Two bent steel levers turn the hand nut of a valve, and each needs an end that is comfortable to push. The lever is a round rod, 5.5 mm across. It ends 86 mm from the nut's axis, rising outward at 50 degrees. Nothing may reach further than 110 mm from that axis. A hand pushes with about 20 N, and the end must not work loose in years of use by visitors. Production is 20 a year, two for each valve.

A push of 20 N hardly loads the part, so the feel in the hand and the joint decide its shape. It is turned from brass bar, which takes a smooth finish and can be silver-soldered to the steel rod.

The socket is 5.6 mm across and 10 mm deep. That leaves 0.05 mm all round for the solder to run in, over some 170 mm² of joint. The outside is 9.5 mm, so the wall round the rod is nearly 2 mm.

Beyond the rod the grip is solid for 5.5 mm, 15.5 mm in all. Its outermost edge then lies about 93 mm from the nut's axis, inside the limit. The free end has a 0.5 mm chamfer for the fingers, and the mouth 0.3 mm.

The model, in build123d:

```python
"""Grip. The lever's end sits on the socket's floor at z = 0, and z points on outward along the lever."""

from build123d import *

EDGE = 0.3  # broken edges
LEAD_IN = 0.5  # chamfer of the free end
SOLDER_PLAY = 0.1  # in a seat that is soldered
LEVER_D = 5.5
GRIP_D, GRIP_L = 9.5, 15.5
GRIP_SEAT = 10


def turned(*corners):
    """The half section of a round piece, through corners (diameter, z) or (diameter, z, chamfer)."""
    spots = [Vector(corner[0] / 2, corner[1]) for corner in corners]
    points = []
    for k, (corner, spot) in enumerate(zip(corners, spots)):
        if len(corner) == 2:
            points.append(spot)
        else:
            points += [spot + (spots[n % len(spots)] - spot).normalized() * corner[2] for n in (k - 1, k + 1)]
    with BuildSketch(Plane.XZ) as half:
        with BuildLine():
            Polyline(*points, close=True)
        make_face()
    return half.sketch


bore = LEVER_D + SOLDER_PLAY
with BuildPart() as grip:
    revolve(turned((0, 0), (bore, 0), (bore, -GRIP_SEAT), (GRIP_D, -GRIP_SEAT, EDGE), (GRIP_D, GRIP_L - GRIP_SEAT, LEAD_IN), (0, GRIP_L - GRIP_SEAT)), Axis.Z)

result = grip.part
```
